The plate closes the motor of a robot joint, holds the rotor's rear bearing and carries the drive board. The datum is a rear-facing shoulder in the housing.

- Housing: 50.04 mm bore (JS7) ahead of the shoulder, 52.5 mm behind it for 1.1 mm. Screws may go in on a 27.3 mm radius, in pockets 4.2 mm wide at 92.25, 159.75, 272.25 and 339.75 degrees.
- A 2 mm dowel in the housing, at 25.4 mm radius and 72.5 degrees, sets the plate's angle. It ends 0.4 mm ahead of the shoulder.
- Bearing: 19 × 5 mm, from 8.4 to 3.4 mm ahead, with 0.4 mm behind it for a wave washer. Seat within 0.02 mm of the axis of the plate's own fit in the housing.
- The rotor, 22.2 mm inside, turns around the bearing and ends 2.2 mm ahead.
- Coils reach to 0.1 mm ahead, between radii of 16.5 and 22.7 mm. The stator's core, 50 mm across, ends 2.25 mm ahead.
- A magnet ring and its flange, 28 mm across, turn from 0.5 mm ahead to 1.3 mm behind, on a 14.6 mm hub.
- Board: underside 2.8 mm behind, M1.6 screws at 22 mm radius, at 30, 150, 210 and 330 degrees.
- The rear cover, 50.2 mm inside, starts 1.1 mm behind. It leaves room for M1.6 screw heads at the pockets.
- Four 3.2 mm lead passages at 20.8 mm radius, at 90, 120, 180 and 240 degrees.
- 1,500 a year.

Coils press in from the front and the magnet ring from the rear, so the plate is folded between them. I turn it from 6061-T6, and mill the ears, the posts and the dowel's slot.

A hub, 21.4 mm outside, reaches into the rotor with the bearing seat. Behind the seat, a 16 mm bore leaves a shoulder for the washer and lets the magnet hub through. From the rear, a 29.4 mm well gives the magnet ring 0.7 mm a side. From the front, an annular recess from 31 to 48.2 mm takes the coil ends. Floors and the wall between the two are 0.8 mm thick.

The 50.02 mm pilot is 1.7 mm long and is cut in one chucking with the bearing seat, to hold the 0.02 mm. A slot in it fits the dowel, so the leads meet their passages in the board.

A full flange for the screws would not fit the 52.5 mm seat. Four ears, 4 mm wide, reach out into the pockets instead. Four posts, 4 mm across and 1.4 mm high, carry the board.

The part in FreeCAD (millimetres):

```python
"""End plate. Carries the rotor's rear bearing and, on four posts, the drive board. Its pilot sits in the housing's bore, and screws go through its ears.
Z points ahead, and the datum, the housing's shoulder, is at z = -48.4"""

import math
import FreeCAD as App
import Part
from FreeCAD import Vector

lead_in = 0.3
edge = 0.2
slip = 0.02
bond = 0.04
small_screw = 1.6
small_clear = 1.8
cover_z = -55.5
notch_count = 16
notch_angles = [(k + 0.5) * 360 / notch_count for k in range(notch_count)]
ball_d = 19
ball_w = 5
stator_d = 50
tooth_w = 3.4
film_t = 0.15
coil_t = 1.9
coil_side = tooth_w / 2 + film_t + coil_t
hub_d, hub_lip_bore = 21.4, 16
rear_ball_z = -40
plate_t = 0.8
end_plate_z = -48.4
dish_d = 31
dish_z = -46.7
well_d = 29.4
end_flange_d, end_flange_t, end_pilot_bore, end_floor_z, end_back_d = 51.2, 1, 48.2, -49, 49.8
end_pilot_d = stator_d + bond - slip
well_z, end_back_z = dish_z - plate_t, end_floor_z - plate_t
ear_w = 4
ear_root_r = 1
wave_gap = 0.4
clock_pin_d = 2
clock_tooth = 60
plate_screw_r = 27.3
plate_screw_angles = [notch_angles[k] for k in (2, 5, 10, 13)]
drive_turn = -36  # the plate's turn in the joint; here it is drawn unturned, at the brief's angles
drive_z = -51.2
post_d, post_r, post_angles = 4, 22, (30, 150, 210, 330)
lead_r = 20.8
lead_d = 1.5
lead_way = 3.2
phase_angles = (120, 180, 240)
sensor_angle = 90
stator_turn = drive_turn + math.degrees(math.asin((coil_side + lead_d / 2) / lead_r))  # each phase pin lies along a coil's flank
clock_pin_angle = stator_turn + clock_tooth
z_axis = Vector(0, 0, 1)


def around(shape, r, angles):
    """Copies of a shape on a circle, each with its X pointing outward."""
    return [shape.translated(Vector(r, 0, 0)).rotated(Vector(), z_axis, a) for a in angles]


def chamfered(line, inside=False):
    """A turned outline with its chamfers worked out; both of its ends run into end faces."""
    far = 1000 if inside else -1000
    full = [(far, line[0][1]), *line, (far, line[-1][1])]
    out = []
    for before, here, after in zip(full, full[1:], full[2:]):
        d, z = here[:2]
        if len(here) == 2:
            out.append((d, z))
            continue
        for other in (before, after):
            dr, dz = (other[0] - d) / 2, other[1] - z
            step = here[2] / math.hypot(dr, dz)
            out.append((d + 2 * dr * step, z + dz * step))
    return out


def half_section(outside, inside):
    """The face that a turned piece is revolved from."""
    back = chamfered(inside, True)
    points = [Vector(d / 2, 0, z) for d, z in chamfered(outside) + back[::-1]]
    return Part.Face(Part.makePolygon(points + points[:1]))


wave_z = rear_ball_z - ball_w - wave_gap
end_flange_z, ear_reach_d = end_plate_z - end_flange_t, 2 * plate_screw_r + ear_w + 0.4
end_plate_outside = [(hub_d, rear_ball_z, edge), (hub_d, dish_z), (end_pilot_d, dish_z, lead_in), (end_pilot_d, end_plate_z),
                     (ear_reach_d, end_plate_z), (ear_reach_d, end_flange_z), (end_back_d, end_flange_z), (end_back_d, end_back_z)]
end_plate_inside = [(ball_d, rear_ball_z, lead_in), (ball_d, wave_z), (hub_lip_bore, wave_z), (hub_lip_bore, well_z), (well_d, well_z), (well_d, end_back_z)]
lead_angles = (*phase_angles, sensor_angle)
ear_angles = [a - drive_turn for a in plate_screw_angles]

plate = half_section(end_plate_outside, end_plate_inside).revolve(Vector(), z_axis, 360)

# outline of the flange and its ears, with rounded roots
root_y = ear_w / 2 + ear_root_r
root_reach = end_flange_d / 2 + ear_root_r
root_x = math.sqrt(root_reach**2 - root_y**2)
root_angle = math.degrees(math.asin(root_y / root_reach))
ear = [
    Part.makeCircle(ear_root_r, Vector(root_x, -root_y, end_back_z), z_axis, 90, 180 - root_angle),
    Part.makeLine(Vector(root_x, -ear_w / 2, end_back_z), Vector(plate_screw_r, -ear_w / 2, end_back_z)),
    Part.makeCircle(ear_w / 2, Vector(plate_screw_r, 0, end_back_z), z_axis, -90, 90),
    Part.makeLine(Vector(plate_screw_r, ear_w / 2, end_back_z), Vector(root_x, ear_w / 2, end_back_z)),
    Part.makeCircle(ear_root_r, Vector(root_x, root_y, end_back_z), z_axis, 180 + root_angle, 270),
]
outline = []
for a, following in zip(ear_angles, ear_angles[1:] + [ear_angles[0] + 360]):
    outline += [e.rotated(Vector(), z_axis, a) for e in ear]
    outline.append(Part.makeCircle(end_flange_d / 2, Vector(0, 0, end_back_z), z_axis, a + root_angle, following - root_angle))
outline = Part.Face(Part.Wire(outline))
plate = plate.common(outline.extrude(Vector(0, 0, rear_ball_z - end_back_z)))

room = dish_z - end_floor_z
coil_room = Part.makeCylinder(end_pilot_bore / 2, room, Vector(0, 0, end_floor_z))
coil_room = coil_room.cut(Part.makeCylinder(dish_d / 2, room, Vector(0, 0, end_floor_z)))
plate = plate.cut(coil_room)  # room for the coils' ends

slot_w = clock_pin_d + bond
slot = Part.makeBox(2 * clock_pin_d, slot_w, dish_z - end_plate_z, Vector(-clock_pin_d, -slot_w / 2, end_plate_z))
plate = plate.cut(around(slot, stator_d / 2, [clock_pin_angle - drive_turn])[0])  # slot for the dowel

post = Part.makeCylinder(post_d / 2, end_back_z - drive_z, Vector(0, 0, drive_z))
plate = plate.fuse(around(post, post_r, post_angles)).removeSplitter()

holes = []
for r, angles, d in ((post_r, post_angles, small_screw), (lead_r, lead_angles, lead_way), (plate_screw_r, ear_angles, small_clear)):
    holes += around(Part.makeCylinder(d / 2, -cover_z, Vector(0, 0, cover_z)), r, angles)

result = plate.cut(holes).removeSplitter()
Part.show(result)
```
